Six motor leads pass from the winding up into the terminal box, through a milled window in the iron frame. This part closes the window round them, so that damp from the box stays out of the winding, and it keeps the leads off the iron edges.

The window is 34 x 12 mm with fully round ends, and opens in a flat face. Going down from that face, the stator core lies 10 mm below. On one long side the floor of the box begins 8 mm from the window's centreline; leave it free.

The leads are 3.2 mm over their sleeves and come up side by side. They are threaded through before the part is pushed in from above by hand. The temperature reaches 120 °C. Build rate: 50,000 a year.

Rubber can seal a milled window and six leads at once without any fastener. EPDM stands 120 °C and damp, and the part is compression moulded in one pull.

The plug is 34.4 x 12.4 mm, 0.4 mm larger than the window each way, so it holds by its own squeeze. It goes 7 mm down and stops 3 mm above the core. A 1 mm chamfer at the bottom starts it in the window.

A rim 2 mm thick and 1.5 mm wider than the window all round stops it at the right depth. Its half width is 7.5 mm, inside the 8 mm that the box leaves.

The six holes stand in one row, 5 mm apart and 3.2 mm wide, the size of the sleeved lead. The leads thread through easily while the bush is loose, and the squeeze of the window then closes the rubber on them. Between holes 1.8 mm of rubber remains, and about 3 mm at the row's ends.

The model, in OpenSCAD:

```openscad
// Lead bush. Plugs the frame's window, and holds each lead clear of its edges; drawn unsqueezed.

$fn = 96;

WINDOW_L = 34;
WINDOW_W = 12;
BUSH_L = 7;
BUSH_RIM = 1.5;
BUSH_RIM_T = 2;
BUSH_TIGHT = 0.4;
LEAD_D = 3.2;
LEAD_PITCH = 5;
STUD_PITCH = 15;
STUDS = [for (j = [-1, 1], i = [-1, 0, 1]) [i * STUD_PITCH, j * STUD_PITCH / 2]];
CHAMFER = 1;
eps = 0.01;

// Slot along y, centred, standing on z = 0; its bottom edge is chamfered by c.
module slot(l, w, h, c = 0) {
    hull()
        for (s = [-1, 1])
            translate([0, s * (l - w) / 2, 0]) {
                translate([0, 0, c])
                    cylinder(d = w, h = h - c);
                if (c > 0)
                    cylinder(d1 = w - 2 * c, d2 = w, h = c);
            }
}

difference() {
    union() {
        // plug, run up into the rim
        translate([0, 0, -BUSH_L])
            slot(WINDOW_L + BUSH_TIGHT, WINDOW_W + BUSH_TIGHT, BUSH_L + BUSH_RIM_T / 2, CHAMFER);
        // rim
        slot(WINDOW_L + 2 * BUSH_RIM, WINDOW_W + 2 * BUSH_RIM, BUSH_RIM_T);
    }
    // one hole per lead
    for (i = [0 : len(STUDS) - 1])
        translate([0, (i - (len(STUDS) - 1) / 2) * LEAD_PITCH, -BUSH_L - eps])
            cylinder(d = LEAD_D, h = BUSH_L + BUSH_RIM_T + 2 * eps);
}
```
